Four small gear trains in a toy need reduction stages. To save tools, one part is to serve in all seven places.

- Each stage reduces 3:1 and turns freely on a fixed 2 mm steel axle.
- Neighbouring axles stand 12 mm apart, and successive stages are offset by 3.05 mm along them.
- Motor pinions have 10 teeth, module 0.6, profile shift +0.35.
- The last stages drive module 0.6 gears with shift −0.35: 130 teeth at 42 mm centres, 42 teeth at 15.6 mm, and 40 teeth at 15 mm.
- The highest tooth load is 16 to 17 N, when a slip clutch lets go. The 130-tooth gear then shares 2.9 mm of face.
- Greased, in closed cases.
- 700,000 a year.

With module 0.6 and 12 mm centres, two meshing gears share 40 teeth. A 3:1 step makes that 30 and 10, moulded as one piece in acetal, which runs on steel with little grease.

Ten teeth would be badly undercut, so the pinion is shifted +0.35 and the wheel −0.35. The centres stay the same, and the weaker pinion gains thicker roots.

The wheel is 2.6 mm wide and the pinion 3.4 mm. With stages 3.05 mm apart, the pinion covers the whole of the next wheel and the two wheels stay 0.45 mm clear of each other.

Root stress at clutch slip, with a form factor of about 0.3, is 16 / (2.9 × 0.6 × 0.3) = 31 MPa. That is about half of acetal's strength and occurs only now and then. The bore is 2.15 mm, with a 0.3 mm lead-in for quick assembly. The lead-in is at the pinion's end, because the gears go onto their axles pinion first. At the wheel's face it would not help, and the axle would have to find a plain hole only 0.15 mm larger than itself.

The model, in CadQuery:

```python
"""Step gear."""

import math
import cadquery as cq

AXLE_RUN = 2.15
MODULE, SHIFT, BACKLASH = 0.6, 0.35, 0.05
PINION = 10
WHEEL = 30
WHEEL_FACE = 2.6
STEP_LENGTH = 6
LEAD = 0.3


def polar(radius, angle):
    return (radius * math.cos(math.radians(angle)), radius * math.sin(math.radians(angle)))


def gear(count, shift, z0, z1, module=MODULE):
    """An involute gear from z0 to z1 with a tooth on +x."""
    pitch = module * count / 2
    base, root = pitch * math.cos(math.radians(20)), pitch - module * (1.25 - shift)
    tip = pitch + module * (shift + (0.85 if shift > 0 else 1))

    def involute(r):
        a = math.acos(min(base / r, 1))
        return math.tan(a) - a

    half = (module * (math.pi / 2 + 2 * shift * math.tan(math.radians(20))) - BACKLASH) / (2 * pitch) + involute(pitch)

    def spot(r, k, way):
        return polar(r, 360 * k / count + way * math.degrees(half - involute(r)))

    middle = (base + tip) / 2
    profile = cq.Workplane("XY", origin=(0, 0, z0)).moveTo(*spot(root, 0, -1))
    for k in range(count):
        profile = (
            profile.lineTo(*spot(base, k, -1))
            .threePointArc(spot(middle, k, -1), spot(tip, k, -1))
            .lineTo(*spot(tip, k, 1))
            .threePointArc(spot(middle, k, 1), spot(base, k, 1))
            .lineTo(*spot(root, k, 1))
            .threePointArc(polar(root, 360 * (k + 0.5) / count), spot(root, k + 1, -1))
        )
    return profile.close().extrude(z1 - z0)


step = gear(WHEEL, -SHIFT, -WHEEL_FACE, 0).union(gear(PINION, SHIFT, -STEP_LENGTH, -WHEEL_FACE))

# The pinion's end goes onto the axle first
bore = (
    cq.Workplane("XZ")
    .polyline([
        (0, 0),
        (AXLE_RUN / 2, 0),
        (AXLE_RUN / 2, -STEP_LENGTH + LEAD),
        (AXLE_RUN / 2 + LEAD, -STEP_LENGTH),
        (0, -STEP_LENGTH),
    ])
    .close()
    .revolve(360, (0, 0, 0), (0, 1, 0))
)

result = step.cut(bore)
```
